Three small brushed motors in each toy robot need a first pinion, 300,000 a year in all. The motor's 2 mm knurled shaft ends 9.4 mm in front of its face, where a nose stands out 1.7 mm; the pinion drives a nylon wheel of 40 teeth, module 0.5, 20°, profile shift −0.3, whose 2 mm face begins 2.4 mm from the motor's face, on an axis 12.45 mm away that play can open to 12.7 mm. It must reduce the speed four times, run at 8,000 rpm with 1 mN m and hold 1.7 mN m at stall, inside a case that closes 14 mm from the motor's face.

Four to one against 40 teeth means 10 teeth. So few teeth have thin roots, so the profile is shifted out by 0.3, which matches the wheel's −0.3 and makes each tooth about 0.1 mm thicker at the pitch circle.

The load is light: 1.7 mN m on a 2.5 mm pitch radius is 0.7 N. Moulded acetal carries that and runs well against nylon.

The grip on the shaft sets the length. The mesh needs only 2 mm, but the pinion is 8 mm long so that 7.2 mm of shaft is pressed in. The bore is 0.06 mm under the shaft, and about 1 mm of wall remains under the teeth.

The bore is blind. The shaft's end stops the press with the pinion 2.2 mm from the motor's face, 0.5 mm clear of the nose, and no gauge is needed. The closed end also takes the gate, away from the teeth.

The part in CadQuery (millimetres):

```python
"""Motor pinion. Its open end is z = 0, 2.2 mm in front of the motor's face, and +z points away from the motor."""

import math
import cadquery as cq

MODULE = 0.5
PINION_TEETH = 10
SHIFT = 0.3
BACKLASH = 0.06
DEDENDUM = 1.35
ROOT_ROUND = 0.2
PINION_Z = 2.2
PINION_L = 8
TIGHT = 0.06
SHAFT_D = 2
SHAFT_L = 9.4


def polar(radius, degrees):
    return radius * math.cos(math.radians(degrees)), radius * math.sin(math.radians(degrees))


def teeth(count):
    """Involute teeth of 20 degrees with round roots. A pinion has a tooth on +x and is shifted out."""
    pitch_r, pressure = MODULE * count / 2, math.radians(20)
    base_r, root_r, tip_r = pitch_r * math.cos(pressure), pitch_r + MODULE * (SHIFT - DEDENDUM), pitch_r + MODULE * (SHIFT + 0.9)
    thickness = MODULE * (math.pi / 2 + 2 * SHIFT * math.tan(pressure)) - BACKLASH

    def half_angle(r):
        roll = math.acos(min(base_r / r, 1))
        return math.degrees(thickness / (2 * pitch_r) + math.tan(pressure) - pressure - math.tan(roll) + roll)

    flank = (base_r, (base_r + tip_r) / 2, tip_r)
    foot_r = root_r + ROOT_ROUND
    foot = half_angle(foot_r)
    outline = cq.Workplane("XY").moveTo(*polar(foot_r, -foot))
    for k in range(count):
        middle = 360 * k / count
        rising, falling = ([polar(r, middle + way * half_angle(r)) for r in flank] for way in (-1, 1))
        outline = (
            outline.lineTo(*rising[0])
            .threePointArc(rising[1], rising[2])
            .lineTo(*falling[2])
            .threePointArc(falling[1], falling[0])
            .lineTo(*polar(foot_r, middle + foot))
            .threePointArc(polar(root_r, middle + 180 / count), polar(foot_r, middle + 360 / count - foot))
        )
    return outline.close()


def blind_bore(diameter, mouth, floor, lead=(0.2, 0.2)):
    """A hole along z with a lead-in of that width and depth; a shaft is pressed in as far as its floor."""
    r = diameter / 2
    return (
        cq.Workplane("XZ")
        .polyline([(0, mouth), (r + lead[0], mouth), (r, mouth + math.copysign(lead[1], floor - mouth)), (r, floor), (0, floor)])
        .close()
        .revolve(360, (0, 0, 0), (0, 1, 0))
    )


def make_motor_pinion():
    return teeth(PINION_TEETH).extrude(PINION_L).cut(blind_bore(SHAFT_D - TIGHT, 0, SHAFT_L - PINION_Z))


result = make_motor_pinion()
```
